- Links a gripper's two side cheeks to the tool half of a quick changer.
- Datum: centre of the underside, z = 0.
- Below: a disc 55 mm across. Four M3 screws come up 6 mm past z = 0 at (±9, ±6.7), and two 4 mm locating pins 4 mm past it at (±19, -5.8).
- Above, at z = 8.5: the cheeks, reaching out to 28.5 mm each side. M4 × 8 screws from below at (±19, ±13) need 4.8 mm in the cheeks; 2.5 mm dowels, 8 long, at (±23.2, ±6.5) stand up 3.5.
- A round contact stem, 7.5 mm, passes down the centre.
- A socket 5 wide, 6.5 high and 12.5 long faces -x at x = -24.3, centred at z = 4.25, wired to the stem.
- Load: 362 N along y, 200 mm up. Workshop dust and splashes. 1,200 yearly.

Everything bolts to this piece from above or below, so I mill it from 6061 plate in two set-ups and anodise it. The rim slopes at 30°, from 33 mm radius at the top to 28 mm at the disc, close to the disc's own 27.5 mm. Under the cheeks the two sides are cut flat at the same slope, from 28.5 mm off centre at the top to 23.6 mm at the disc, which stands out 3.9 mm there.

The M4 heads sink 5.3 mm into the underside. That leaves 3.2 mm under each head and gives the screws their 4.8 mm in the cheeks. The M3 holes are threaded 6.8 mm deep for 6 mm of screw. The dowel holes are reamed 0.02 mm under size so that the pins hold, and dowels and locating pins carry the side load in place of the screws.

The socket drops into a slot 5.2 mm wide, open to the top and to the -x side, with a 1 mm floor below. The slot runs in to the stem's bore, so the wires between stem and socket stay below the top face. Both are bonded in. Over the 8 mm between them the slot is open to dust and splashes from above, so it must be filled with sealant once the wires are soldered.

CAD program (OpenSCAD, mm):

```openscad
// Bracket base.

$fn = 96;

PITCH = 0.5;  // M3
CLEAR = 4.5;  // M4
CAP_HEAD = 7;  // M4, ISO 4762
PRESS = 0.02;
LEAD_IN = 0.3;
GLUE_GAP = 0.1;
HEAD_ROOM = 0.5;  // a counterbore over its head
DOWEL_DEPTH = 5;
FOOT_SCREWS = [[19, 13], [19, -13]];
FOOT_DOWELS = [[23.2, 6.5], [23.2, -6.5]];
FOOT_DOWEL_D = 2.5;
BASE_T = 8.5;
BASE_R = 33;
BASE_HALF = 28.5;
BASE_SLOPE = 30;
BASE_SCREW_SEAT = 5.3;
STEM_D = 7.5;
PLUG_T = 5;
JACK_FLOOR = 1;
BLUE_T = 2;
LOCATOR = [19, -5.8];
LOCATOR_D = 4;
LOCATOR_L = 14;
LOCATOR_TIP = 8;
HOOK_SCREWS = [[9, 6.7], [9, -6.7]];
CENTRE = [[0, 0]];
eps = 0.01;

// Each point and its twin across the centre line.
function both(points) = [for (p = points, side = [1, -1]) [side * p[0], p[1]]];

module slot(start, end, width) {
    hull()
        for (p = [start, end])
            translate(p) circle(d = width);
}

// Places a tool at each point, with its z from start towards end.
module drill(points, start, end) {
    for (p = points)
        translate([p[0], p[1], start])
            mirror([0, 0, end < start ? 1 : 0])
                children();
}

// Holes between two heights, open at the start.
module holes(points, diameter, start, end) {
    drill(points, start, end)
        translate([0, 0, -eps])
            cylinder(h = abs(end - start) + eps, d = diameter);
}

// Fitting holes, with a lead-in where they start.
module seats(points, diameter, start, end) {
    holes(points, diameter, start, end);
    drill(points, start, end)
        translate([0, 0, -eps])
            cylinder(h = 2 * LEAD_IN + eps, r1 = diameter / 2 + LEAD_IN + eps, r2 = diameter / 2 - LEAD_IN);
}

// Blind threads; the tap drill goes 1.5 pitches further.
module tapped(points, size, start, end) {
    holes(points, size, start, end);
    holes(points, size - PITCH, start, end + sign(end - start) * 1.5 * PITCH);
}

inset = BASE_T * tan(BASE_SLOPE);

difference() {
    intersection() {
        cylinder(h = BASE_T, r1 = BASE_R - inset, r2 = BASE_R, $fn = 240);
        rotate([90, 0, 0])
            linear_extrude(height = 4 * BASE_R, center = true)
                polygon([
                    [BASE_HALF - inset, 0],
                    [BASE_HALF, BASE_T],
                    [-BASE_HALF, BASE_T],
                    [-(BASE_HALF - inset), 0]
                ]);
    }
    translate([0, 0, JACK_FLOOR])
        linear_extrude(height = BASE_T)
            slot([0, 0], [-BASE_R, 0], PLUG_T + 2 * GLUE_GAP);
    seats(CENTRE, STEM_D + GLUE_GAP, BASE_T, -eps);
    holes(both(FOOT_SCREWS), CLEAR, 0, BASE_T + eps);
    holes(both(FOOT_SCREWS), CAP_HEAD + HEAD_ROOM, 0, BASE_SCREW_SEAT);
    seats(both(FOOT_DOWELS), FOOT_DOWEL_D - PRESS, BASE_T, BASE_T - DOWEL_DEPTH);
    tapped(both(HOOK_SCREWS), 3, 0, 6.8);
    seats(both([LOCATOR]), LOCATOR_D - PRESS, 0, LOCATOR_L - LOCATOR_TIP - BLUE_T + 0.5);
}
```
